Please design the shaft for a small flooded thruster motor. It guides the rotor at 4,200 rpm and holds it endways; the drive torque does not pass through it.

z runs downstream from the thruster's datum.
- Two acetal bushes, 5 mm bore, water-lubricated, at z = -36 to -31 and -12 to -7. Soaking closes the bore by about 0.02 mm.
- Rotor hub: 4.00 mm bore from z = -6.9 to -1, to be fixed without play. Reversed thrust of 22 N tries to pull it off downstream.
- Stop collar: 5 mm bore, 6 mm long, centred at z = -39.1, with one M3 set screw.
- There is room from z = -50 to 5.

It runs in pool and sea water and is stripped for cleaning. Quantity: six a year.

Sea water and a plastic bearing ask for a smooth shaft that does not rust: stainless 316, turned with stock left on, then ground where it runs and where it is pressed.

The running part is 4.92 mm, which gives 0.08 mm of play in the bushes. Soaking takes 0.02 of that, and the rest lets water in as the lubricant.

At z = -6.9 it steps down to 4.03 mm, a press fit of 0.03 mm in the hub. The shoulder sets the hub's place. Reversed thrust could work the hub off, so a groove just above it takes a retaining clip. The core there is 3.2 mm, or 8 mm², and 22 N pulls it at under 3 MPa.

A flat 5 mm long is milled under the collar's set screw. The burr that the screw raises then lies below the round, and the shaft still draws out through the bushes. Both ends have a 0.4 mm chamfer for assembly. The overall length is 45.2 mm.

The part in build123d (millimetres):

```python
"""Shaft."""

from build123d import *

BEARING_Z = (-35, -8)
BUSH_T = 1
END_PLAY = 0.1
SHOULDER_Z = BEARING_Z[1] + BUSH_T + END_PLAY
SHAFT_D, SHAFT_PRESS_D, SHAFT_Z, SHAFT_FLAT = 4.92, 4.03, (-44, 1.2), 2  # 0.08 of play in the bushes, of which soaking takes 0.02
CLIP_BORE = 3.2
CLIP_Z = (-0.95, -0.3)
COLLAR_L = 6
COLLAR_Z = BEARING_Z[0] - BUSH_T - END_PLAY - COLLAR_L / 2
FLAT_L = 5
CUT = Mode.SUBTRACT


def barrel(d, z0, z1, mode=Mode.ADD):
    """A cylinder on the z axis between two heights."""
    with Locations((0, 0, (z0 + z1) / 2)):
        Cylinder(d / 2, abs(z1 - z0), mode=mode)


def block(xs, ys, zs, mode=Mode.ADD):
    """A box between two values on each axis."""
    with Locations((sum(xs) / 2, sum(ys) / 2, sum(zs) / 2)):
        Box(*(abs(b - a) for a, b in (xs, ys, zs)), mode=mode)


def section(*points):
    """The half section, as (radius, z), of a turned shape."""
    return Face(Wire.make_polygon([(r, 0, z) for r, z in points]))


def span(middle, width):
    return middle - width / 2, middle + width / 2


with BuildPart() as shaft:
    barrel(SHAFT_D, SHAFT_Z[0], SHOULDER_Z)
    barrel(SHAFT_PRESS_D, SHOULDER_Z, SHAFT_Z[1])
    chamfer([shaft.edges().filter_by(GeomType.CIRCLE).sort_by(Axis.Z)[k] for k in (0, -1)], 0.4)
    revolve(section(*[(d / 2, z) for d, z in zip((CLIP_BORE, CLIP_BORE, SHAFT_D, SHAFT_D), CLIP_Z + CLIP_Z[::-1])]), Axis.Z, mode=CUT)
    block((SHAFT_FLAT, SHAFT_D), span(0, SHAFT_D), span(COLLAR_Z, FLAT_L), CUT)

result = shaft.part
```
